Needed: a seal between a servo motor's rear shield and the housing behind it, 6,000 a year. The faces stop 0.75 mm apart, metal on metal, when four M4 screws at (±31, ±48.5) from the motor axis are tight. These screws are driven from inside the housing, so their holes must lie on the dry side. So must the 9 mm sinks for the heads of four tie screws, in the shield's face at (±50.3, ±30.8).

Both faces share an outline with flats 75 wide at x = ±60.9 and lobes of about 9 mm radius round the screws. Beyond x = -57.9 and |y| = 28.9 the corners are cut away for two prongs. A collar 103.9 mm in diameter stands through the joint. The seal meets coolant splash and oil, and the motor runs hot. It has to stay in place while the housing is put on.

Flat FKM sheet stands the heat, oil and coolant, and a steel-rule die cuts the whole shape in one stroke. At 1 mm thick it is squeezed by a quarter when the faces stop at 0.75 mm.

Rubber hardly changes volume, so it needs room to spread. The seal is therefore a band only 3 mm wide along the outline, outside the screws, and not a full sheet. Sheet of 70 Shore A, gripped by both faces and squeezed by a quarter at this width, presses back with about 5 MPa. Over some 400 mm of length the band takes 6 kN, or 1.5 kN a screw. An M4 screw of class 8.8 pulls about 4 kN, so the metal still meets.

A band this narrow would flop about in assembly. Six spokes reach in from it and end 0.15 mm short of the collar, which centres it. Four of them carry eyes of 8.5 mm with 4.5 mm holes for the screws. The band steps round the prongs at the two cut corners.

CAD program (CadQuery, mm):

```python
"""Housing gasket. A band outside of the tie screws and of the housing's screws; six spokes centre it on the collar."""

import math
import cadquery as cq

GASKET_T = 1  # within 0.15
GASKET_W = 3  # a narrow band, with room to spread
GASKET_EYE_D = 8.5
CLEAR = {3: 3.4, 4: 4.5, 5: 5.5}
FLANGE = 116
LOBE_X = 31
LOBE_Y = 48.5
LOBE_R = 9
HOLLOW_R = 9
VALLEY_R = 10
VALLEY_TURN = 25
BOX_TOP = 61  # the socket platform opposite is its mirror image
BOX_W = 75
BOX_R = 2
HOUSING_GROW = (-0.15, 0.5, 0.1)  # draft of the housing: front, parting line, rear
TONGUE_W = 58
PRONG_X = 58
PRONG_R = 2.5
PRONG_PLAY = 0.1
HOUSING_BORE = 104


def polar(radius, angle):
    return radius * math.cos(math.radians(angle)), radius * math.sin(math.radians(angle))


def four(x, y):
    return [(x, y), (-x, y), (-x, -y), (x, -y)]


HOUSING_SPOTS = four(LOBE_X, LOBE_Y)


def rear_outline(grow=0):
    """A low crown between two lobes above and below; the connection box at -x and the socket platform at +x."""
    lobe, lobe_r, top = cq.Vector(LOBE_X, LOBE_Y), LOBE_R + grow, LOBE_Y + LOBE_R
    inward = cq.Vector(*polar(1, 90 + VALLEY_TURN))
    valley = lobe + inward * (LOBE_R + VALLEY_R)
    crown = cq.Vector(0, ((top + VALLEY_R) ** 2 - valley.Length**2) / (2 * (top + VALLEY_R - valley.y)))
    crown_end = valley + (crown - valley).normalized() * (VALLEY_R - grow)
    reach = (LOBE_X + LOBE_Y) / 2 + math.sqrt(((LOBE_R + HOLLOW_R) ** 2 - (LOBE_Y - LOBE_X) ** 2 / 2) / 2)
    turn = lobe + (cq.Vector(reach, reach) - lobe).normalized() * lobe_r
    lobe_end = lobe + inward * lobe_r
    side, height, corner = BOX_W / 2 + grow, BOX_TOP + grow, max(BOX_R + grow, 1)
    foot = (LOBE_Y + math.sqrt(lobe_r**2 - (side - LOBE_X) ** 2), side)
    quarter = (
        cq.Workplane("XY")
        .lineTo(height, 0)
        .lineTo(height, side - corner)
        .radiusArc((height - corner, side), -corner)
        .lineTo(*foot)
        .radiusArc((turn.y, turn.x), -lobe_r)
        .radiusArc((turn.x, turn.y), HOLLOW_R - grow)
        .radiusArc((lobe_end.x, lobe_end.y), -lobe_r)
        .radiusArc((crown_end.x, crown_end.y), VALLEY_R - grow)
        .radiusArc((0, top + grow), -(top + grow - crown.y))
        .close()
        .extrude(GASKET_T)
    )
    return quarter.mirror("XZ", union=True).mirror("YZ", union=True)


def prong_corners(play):
    """The two corners of the box in which the housing's prongs lie."""
    size = 2 * (BOX_W - TONGUE_W)
    return (
        cq.Workplane("XY")
        .pushPoints([(-PRONG_X - size / 2, way * (TONGUE_W + size) / 2) for way in (1, -1)])
        .rect(size + 2 * play, size + 2 * play)
        .extrude(GASKET_T)
        .edges("|Z")
        .fillet(PRONG_R + play)
    )


OVER = FLANGE  # beyond every outline

opening = rear_outline(HOUSING_GROW[0] - GASKET_W).cut(prong_corners(2 * PRONG_PLAY + GASKET_W))
spoke = cq.Workplane("XY").box(2 * OVER, GASKET_W, GASKET_T, centered=(True, True, False))
for way in (-1, 0, 1):
    angle = way * math.degrees(math.atan2(LOBE_Y, LOBE_X))
    opening = opening.cut(spoke.rotate((0, 0, 0), (0, 0, 1), angle))
opening = opening.cut(cq.Workplane("XY").pushPoints(HOUSING_SPOTS).circle(GASKET_EYE_D / 2).extrude(GASKET_T))

gasket = (
    rear_outline(HOUSING_GROW[0])
    .cut(prong_corners(2 * PRONG_PLAY))
    .cut(opening)
    .cut(cq.Workplane("XY").circle(HOUSING_BORE / 2 + 0.1).extrude(GASKET_T))
    .cut(cq.Workplane("XY").pushPoints(HOUSING_SPOTS).circle(CLEAR[4] / 2).extrude(GASKET_T))
)

result = gasket
```
